A camera hangs in a recess in a drone's nose and tilts about a cross axis. The carrier holds both ends of that axis from inside the body and stands on rubber dampers. 300 a year.

Datum: the tilt axis on the centre plane; x right, y rearward, z up, mm.

- Recess walls to go round: outer faces at x ±27.4 and, behind, at y 37.5 as far as x ±16, with slanted corners between. Keep 1 clear.
- The body's flanks are at x ±45 inside at their widest, and close in to ±43.6 beside the front dampers.
- Two screw posts, 7.4 across at the plate's height, stand at (±39.5, 24), each tied to its flank. The plate must pass inside them.
- Four dampers at (±38.8, 0) and (±34, 39). Their grooves take a 2 thick plate, underside at z -21.9, in 3.6 holes.
- Right: a servo, its top face at x 29.1 facing inward, case 8 wide from z 4 to -16. Its lugs seat at x 33.6, with 1.7 tapping screws at z 6 and -18.
- Left: a 3 x 7 x 3 ball bearing, from x -29.6 outward.
- Load: 28 g of camera and yoke; servo torque up to 0.15 N m.

The recess stands in the way of a straight bracket, so the carrier is a flat U that goes round behind it, with a post at each front end. The loads are small. What counts is that both ends of the axis stay in line, so I make it one piece. Printed in PA12 powder it needs no tool, and only the bearing's seat is reamed, to 6.95 mm for a press fit.

The plate is 2 mm thick, as the dampers' grooves ask. That alone would be limp, so a rib 4 mm high runs along its inner edge, right round the U. The inner edge is at x 28.6, which leaves 1.2 mm to the recess.

The right post has a pocket for the servo's case with 0.3 mm of play, and the lugs screw straight into the post. The left post ends in a round boss, 12 mm across, about the bearing. A 6 mm hole behind the bearing lets the axle through and leaves a shoulder for the outer ring.

CAD program (OpenSCAD, mm):

```openscad
// Gimbal carrier. The origin is the whole drone's; the brief's datum, the tilt axis on the centre plane, lies at GIMBAL.

$fn = 96;
eps = 0.01;

SIDES = [1, -1];
PLAY = 0.3;  // at each side of a printed piece that slides or drops in
GIMBAL = [0, -112, 59.1];
YOKE_OUT = 24.2;
SERVO_L = 20;
SERVO_W = 8;
SERVO_SHAFT = 4;
SERVO_TOWER = 3;
LUG_DROP = 4.5;
LUG_HOLE = 2;
HORN_H = 3.5;
HORN_SUNK = 1.6;
TILT_CASE = YOKE_OUT - HORN_SUNK + HORN_H + SERVO_TOWER;  // x of the tilt servo's top face
CARRIER_Z = 37.2;
CARRIER_T = 2;
CARRIER_IN = 28.6;
DAMPERS = [[38.8, -112], [34, -73]];
DAMPER_NECK = 3.6;
IDLE_BEARING = 29.6;
IDLE_SEAT_D = 6.95;  // a reamed press fit for the 683 bearing
TAP_PILOT = 1.3;

LUG_HOLES = [-SERVO_SHAFT - LUG_HOLE, SERVO_L - SERVO_SHAFT + LUG_HOLE];

front = GIMBAL[1] - 6;
top = CARRIER_Z + CARRIER_T;
inner = [[CARRIER_IN, front], [CARRIER_IN, -83.5], [16.7, -72.8]];

// A whole outline from its right half.
function both(half) = concat(
    half,
    [for (i = [len(half) - 1 : -1 : 0]) [-half[i][0], half[i][1]]]
);

// A box between two values on each axis, the lower first.
module block(x, y, z) {
    translate([x[0], y[0], z[0]])
        cube([x[1] - x[0], y[1] - y[0], z[1] - z[0]]);
}

// An outline in plan between two heights.
module prism(points, z) {
    translate([0, 0, z[0]])
        linear_extrude(height = z[1] - z[0])
            polygon(points);
}

// A hole along z, with a lead-in at its start.
module seat(d, start, end, lead = 0.3) {
    way = sign(end - start);
    rotate_extrude()
        polygon([
            [0, start - way * eps],
            [d / 2 + lead, start - way * eps],
            [d / 2 + lead, start],
            [d / 2, start + way * lead],
            [d / 2, end],
            [0, end]
        ]);
}

// The tilt servo's frame: x down, z out of its top face.
module tilt_servo() {
    translate(GIMBAL + [TILT_CASE, 0, 0])
        rotate([0, 90, 180])
            children();
}

module plate() {
    prism(both(concat([
        [31, -66.5], [38.5, -69], [38.5, -77], [34.4, -80], [34.4, -104],
        [42.4, -108], [42.4, front + 2], [40.4, front]
    ], inner)), [CARRIER_Z, top]);

    // stiffening rib
    prism(both(concat([
        [17.3, -71.3], [CARRIER_IN + 1.5, -82.8], [CARRIER_IN + 1.5, front]
    ], inner)), [top - eps, top + 4]);
}

module servo_arm() {
    block([CARRIER_IN, TILT_CASE + LUG_DROP], [front, front + 12], [top - eps, GIMBAL[2] + 8.6]);
}

module idle_arm() {
    drop = GIMBAL[2] - top + eps;
    translate([-IDLE_BEARING - 3.2, GIMBAL[1], GIMBAL[2]])
        rotate([90, 0, 90])
            linear_extrude(height = IDLE_BEARING + 3.2 - CARRIER_IN) {
                circle(d = 12);
                translate([-6, -drop])
                    square([12, drop]);
            }
}

difference() {
    union() {
        plate();
        servo_arm();
        idle_arm();
    }

    // idle bearing
    translate(GIMBAL)
        rotate([0, -90, 0]) {
            seat(IDLE_SEAT_D, IDLE_BEARING + 3.2, IDLE_BEARING, 0.2);
            cylinder(d = 6, h = IDLE_BEARING + eps);
        }

    // tilt servo and its lug screws
    tilt_servo() {
        block(
            [-SERVO_SHAFT - PLAY, SERVO_L - SERVO_SHAFT + PLAY],
            [-SERVO_W / 2 - PLAY, SERVO_W / 2 + PLAY],
            [-6, 2]
        );
        for (x = LUG_HOLES)
            translate([x, 0, 0])
                seat(TAP_PILOT, -LUG_DROP, 1, 0.2);
    }

    // dampers
    for (p = DAMPERS, side = SIDES)
        translate([side * p[0], p[1], CARRIER_Z - eps])
            cylinder(d = DAMPER_NECK, h = CARRIER_T + 2 * eps);
}
```
